- Selects one of four speeds on a gearbox by turning a shaft; operated by hand from the front.
- Datum: the shaft's axis, and the machined boss face of the gearbox that the lever sweeps over.
- Shaft: 16 mm, ending 24 mm in front of the face, with a 5 mm cross hole 12 mm out for a spring pin. The hole lies level when the handle stands upright, in the middle of its swing.
- Positions: 7.3 and 22.4 degrees to each side of the middle. The face has a ball pocket for each, on a 40 mm radius.
- Detent: a bought M10 spring plunger, 22 mm long, ball toward the face.
- Handle: a 12 mm rod with a 10 mm press spigot 16 mm long, 15 mm in front of the face; its shoulder sits 70 mm from the axis. The knob's centre is at 166 mm.
- Hand force 40 N. Coolant spray and oil.
- 60 a year.

The hand puts 40 N x 0.166 m = 6.6 N m on the shaft. That is little for steel, so the holes set the sizes, and mild steel will do.

The lever is a milled block 23.8 mm thick, which takes in the whole 22 mm plunger. Its back runs 0.2 mm off the boss face, so the ball reaches the pockets and the lever doesn't rub.

It is 30 mm wide round the 16 mm bore and the M10 hole at 40 mm. Above that it narrows to 16 mm at the rod's shoulder, leaving 3 mm beside the 10 mm spigot hole. That hole is 20 mm deep, so the rod seats on its shoulder and not on its tip; 5 mm of metal remains before the plunger.

Outline, bore and thread come from one set-up, which keeps the detent radius true to the shaft. The rod and pin holes follow in a drill jig.

The part in FreeCAD (millimetres):

```python
"""Speed lever. The shaft's axis is z, with the boss face at z = 321 and the front beyond it; the handle points along y."""

import FreeCAD as App
import Part
from FreeCAD import Vector

CASE_FACE = -317
SHIFT_PINS = (179, 333)
DETENT_R = 40
LEVER_HUB = 70
LEVER_ROD_Z = 336
UP = Vector(0, 0, 1)
RIGHT = Vector(1, 0, 0)
BACK = Vector(0, 1, 0)


def round_corners(shape, y, r):
    """Rounds the two upright edges at x = -15 and 15 at the given y."""
    edges = [
        e for e in shape.Edges
        if abs(abs(e.CenterOfMass.x) - 15) < 0.01 and abs(e.CenterOfMass.y - y) < 0.01
    ]
    return shape.makeFillet(r, edges)


back = 4.2 - CASE_FACE
thickness = 345 - back

points = [(-15, -48), (15, -48), (15, 48), (8, LEVER_HUB), (-8, LEVER_HUB), (-15, 48)]
profile = Part.makePolygon([Vector(x, y, back) for x, y in points + points[:1]])
lever = Part.Face(profile).extrude(UP * thickness)
lever = round_corners(lever, -48, 5)
lever = round_corners(lever, 48, 8)

lever = lever.cut(Part.makeCylinder(5, 20, Vector(0, LEVER_HUB - 20, LEVER_ROD_Z), BACK))
lever = lever.cut(Part.makeCylinder(8, thickness, Vector(0, 0, back), UP))
lever = lever.cut(Part.makeCylinder(5, thickness, Vector(0, DETENT_R, back), UP))  # M10
lever = lever.cut(Part.makeCylinder(2.5, 30, Vector(-15, 0, SHIFT_PINS[1]), RIGHT))

result = lever.removeSplitter()
Part.show(result)
```
